The fork carriage of a 1,200 kg forklift has two upright side members that join its rollers to its fork bars. This is one of them. Datum: y forward from the truck's rear, z from the floor, forks down.

- Two roller stubs with Ø24.9 spigots, 13 mm long, enter at y 940, z 85 and 400. Their Ø56 collars are welded to the member's outer face, and the middle of each roller is 20 mm out from that face.
- Two fork bars have their rear faces at y 1,040. The flat part to join is z 94 to 181 on the lower bar and z 388 to 475 on the upper one. Fork hooks move along the lower bar's bottom edge and need free space below z 94.
- The lift chains pull up at y 937 on a cross plate between the two members, z 161 to 181, with 12.9 kN in all.
- A crossbar of the mast ends at y 880.
- Load centre is 673 mm ahead of the chains, so each roller presses with 11,772 × 0.673 / 0.315 / 2 = 12.6 kN.

We need 120 a year.

The roller forces run fore and aft in an upright plane 27.5 mm outside the plate's middle, and so also bend it sideways. A flat S355 plate, 15 mm thick, carries them without bends, and laser cutting gives outline and stub holes in one step.

The plate is 135 mm deep and 425 mm high. Its front edge lies against the bars' rear faces and is welded there; its top ends at z 475, level with the upper bar's flat part. Direct shear from one roller is 12,600 / (135 × 15) = 6 MPa. The spigot presses its hole with 12,600 / (24.9 × 13) = 39 MPa, while the weld round its collar takes the tilt. The highest stress comes from the rollers' overhang, 12,600 × 27.5 = 346,500 N mm. If only a strip as wide as the collar carried it, the plate would bend at 346,500 / (56 × 15² / 6) = 165 MPa, against a yield of 355 MPa for S355.

The lower front corner is cut back by 44 mm at 45°, so the plate leaves the bar exactly at z 94 and the hooks pass freely.

The rear edge is at y 905, 25 mm from the mast's crossbar, with both corners chamfered by 10 mm.

CAD program (build123d, mm):

```python
"""Carriage plate, drawn flat: x is the truck's y, y is its z, and the thickness is along z."""

from functools import cache
from build123d import *

def grid(xs, ys):
    return [(x, y) for x in xs for y in ys]


AXLE_Y = 965
WHEEL_R = 135
RAIL_Y = 940
STUB_PILOT = 25
CARRIAGE_ROLLER_Z = (85, 400)
FORK_T = 40
FORK_Z = 5
BAR_T = 30
LIP_H = 13
CARRIAGE_H = 407
BAR_Y = AXLE_Y + WHEEL_R + 10 - FORK_T - BAR_T  # a pallet at the forks' heel is 10 ahead of the tyres
BAR_Z = FORK_Z + 76
BAR_TOP = BAR_Z + CARRIAGE_H
CARRIAGE_T, CARRIAGE_REAR, CARRIAGE_FOOT = 15, 905, 50
CUT = Mode.SUBTRACT


def span(xs, ys, radius=0, mode=Mode.ADD):
    """A rectangle between two x and two y."""
    with Locations((sum(xs) / 2, sum(ys) / 2)):
        size = abs(xs[1] - xs[0]), abs(ys[1] - ys[0])
        return RectangleRounded(*size, radius, mode=mode) if radius else Rectangle(*size, mode=mode)


def holes(points, d):
    with Locations(*points):
        Circle(d / 2, mode=CUT)


@cache
def make_carriage_plate():
    """Its lower front corner is cut back for the forks' hooks."""
    with BuildPart() as plate:
        with BuildSketch() as outline:
            span((CARRIAGE_REAR, BAR_Y), (CARRIAGE_FOOT, BAR_TOP - LIP_H))
            chamfer(outline.vertices().group_by(Axis.X)[0], 10)
            chamfer(outline.vertices().group_by(Axis.Y)[0].sort_by(Axis.X)[-1], BAR_Z + LIP_H - CARRIAGE_FOOT)
            holes(grid([RAIL_Y], CARRIAGE_ROLLER_Z), STUB_PILOT)
        extrude(amount=CARRIAGE_T)
    return plate.part


result = make_carriage_plate()
```
